- Seals a rear cover to the end block of an electric motor against water jets.
- Datum: the motor's axis, in the joint plane.
- The cover is 64 mm square there, with corners cut by 6.5 mm. The block's face runs on above it.
- The block has a round pocket 54 mm across that must stay open.
- The cover has four round metal pads, 5 mm across, at x ±28.1, y ±16.25. They touch the block and fix the joint's gap at 0.8 mm; an M3 screw passes through each.
- The cover presses on the gasket with a rim 2.5 mm wide, and with bosses of 4.5 mm radius round the screws.
- The cover comes off whenever the sensor behind it is serviced.
- Needed: 2,000 a year.

The pads fix the gap, so the thickness sets the squeeze: 1 mm of soft nitrile rubber in 0.8 mm is pressed by 20%, however hard the screws are tightened. A flat sheet part at this volume needs only a steel-rule die.

The outline follows the cover, and the 54 mm hole follows the pocket. The holes for the pads are 5.3 mm, which leaves 0.15 mm all round, so no rubber is trapped under the metal.

Water can come down the screw holes, so the seal must also close inside them. There 32.5 - 2.65 - 27 = 2.85 mm of rubber remains, but the cover's bosses press only 4.5 - 2.65 = 1.85 mm of it, which is still more than the gasket's thickness. Outside the pads only 1.2 mm is left, the weakest place when the gasket is handled.

The model, in CadQuery:

```python
"""Cover gasket."""

from math import cos, radians, sin
import cadquery as cq


def polar(r, angle):
    return r * cos(radians(angle)), r * sin(radians(angle))


def four(x, y):
    return [(x, y), (-x, y), (-x, -y), (x, -y)]


BODY = 64
CORNER_CUT = 6.5
GASKET = 1
PAD_D, PAD_ROOM = {3: 5, 4: 6.5}, 0.3  # pads round the screws seat on the block: they set the squeeze and earth the cover
REAR_POCKET_D = 54
COVER_SCREWS = four(*polar(65 / 2, 30))
DIE_R = 1


def octagon(size, cut, height, r):
    """A square with cut corners."""
    return (
        cq.Workplane("XY")
        .box(size, size, height, centered=(True, True, False))
        .edges("|Z")
        .chamfer(cut)
        .edges("|Z")
        .fillet(r)
    )


gasket = (
    octagon(BODY, CORNER_CUT, GASKET, r=DIE_R)
    .faces(">Z")
    .workplane(origin=(0, 0, GASKET))
    .hole(REAR_POCKET_D)
    .pushPoints(COVER_SCREWS)
    .hole(PAD_D[3] + PAD_ROOM)
)

result = gasket
```
